An M6 adjusting screw sets where an air slide stops; this bracket carries it on the moving saddle. Datum: the screw's axis, x outwards, y up, z forwards from the middle of the saddle's notch.
- Notch: 23.05 mm long, floor at x−7.5, M3 threads in it at y5.5, z−6 and z1.5, 5.5 mm deep. Its ends offer about 37 mm² to bear on.
- Adjusting screw: thread from z−20.4 to z10.1 as set. It can move 0.6 mm back and 25.4 mm forwards. Stop blows push it rearwards with 620 N.
- A brass-tipped M4x5 set screw must lock it at any setting.
- Tools may cover the saddle's top at y8.8, so every other screw is reached from the outer side.
- Room: fixed shelf at y−6, outer limit x8.
- 1,200 a year.

The notch, not the M3 screws, should take the blow. The bracket is 23 mm long in the 23.05 mm notch. Its chamfers and its lower top leave about 32 mm² in contact, so 620 N presses on the saddle with 19 MPa.

At the far setting only 6.5 mm of the adjusting screw is still in the thread. That favours steel over aluminium, so the bracket is milled from C45 flat bar and nickel plated. It fills the space: 15.5 mm wide and 14 mm high, 0.6 mm above the shelf and 0.2 mm below the saddle's top.

The set screw comes in from the side at z8. As set, the M6 thread reaches z10.1, and wound right forwards it starts at z5, so the brass tip always finds thread.

The two M3 screws pass above the M6 hole with 0.8 mm between them. Their 6 mm counterbores would leave a 0.1 mm skin at the top, so the pockets are milled open upwards.

The part in build123d (millimetres):

```python
"""Adjuster bracket. Its origin is on the adjusting screw's axis, half way along the bracket. All other screws are driven from the outer side, clear of any tooling."""

from collections import namedtuple
from build123d import *

Thread = namedtuple("Thread", "d pitch drill")
M4 = Thread(4, 0.7, 3.3)
M6 = Thread(6, 1, 5)
MOUTH = 0.2  # countersink at tapped holes
LEAD_IN = 0.3
M3_CLEAR, M3_COUNTERBORE = 3.4, 6  # for ISO 4762 M3
BODY_W = 67
NOTCH_X = 18
BRACKET_Z, BRACKET_L, BRACKET_BOTTOM, BRACKET_TOP = 21, 23, 20.6, 34.6
BRACKET_OUT = BODY_W / 2
BRACKET_SCREW_Y, BRACKET_SCREW_ZS, SET_SCREW_Z = 31.5, (15, 22.5), 29
BRACKET_SINK = 4.2
EXTEND_X, EXTEND_Y = 25.5, 26
FRONT = (0, 0, 1)
RIGHT = (1, 0, 0)
DOWN = (Align.CENTER, Align.CENTER, Align.MAX)


def facing(way, point):
    """A place at the point whose z axis looks out of the face."""
    return Plane(origin=point, z_dir=way).location


def on_face(way, points):
    return Locations(*[facing(way, point) for point in points])


def pocket(d, depth, mouth=0.0):
    """A flat-bottomed hole at each current location, with a countersunk mouth."""
    Cylinder(d / 2, depth, align=DOWN, mode=Mode.SUBTRACT)
    if mouth:
        Cone(d / 2, d / 2 + mouth, mouth, align=DOWN, mode=Mode.SUBTRACT)


seat, outer, top = NOTCH_X - EXTEND_X, BRACKET_OUT - EXTEND_X, BRACKET_TOP - EXTEND_Y
screws = [(outer, BRACKET_SCREW_Y - EXTEND_Y, z - BRACKET_Z) for z in BRACKET_SCREW_ZS]
with BuildPart() as bracket:
    with Locations((seat, top, 0)):
        Box(outer - seat, BRACKET_TOP - BRACKET_BOTTOM, BRACKET_L, align=(Align.MIN, Align.MAX, Align.CENTER))
    chamfer(bracket.edges().filter_by(Plane.YZ), LEAD_IN)
    with on_face(FRONT, [(0, 0, BRACKET_L / 2)]):
        pocket(M6.d, BRACKET_L, MOUTH)
    with on_face(RIGHT, [(outer, 0, SET_SCREW_Z - BRACKET_Z)]):
        pocket(M4.d, outer, MOUTH)
    with on_face(RIGHT, screws):
        pocket(M3_CLEAR, outer - seat)
        pocket(M3_COUNTERBORE, BRACKET_SINK)
    with Locations(*screws):  # the heads' pockets are open to the top
        Box(BRACKET_SINK, top, M3_COUNTERBORE, align=(Align.MAX, Align.MIN, Align.CENTER), mode=Mode.SUBTRACT)

result = bracket.part
```
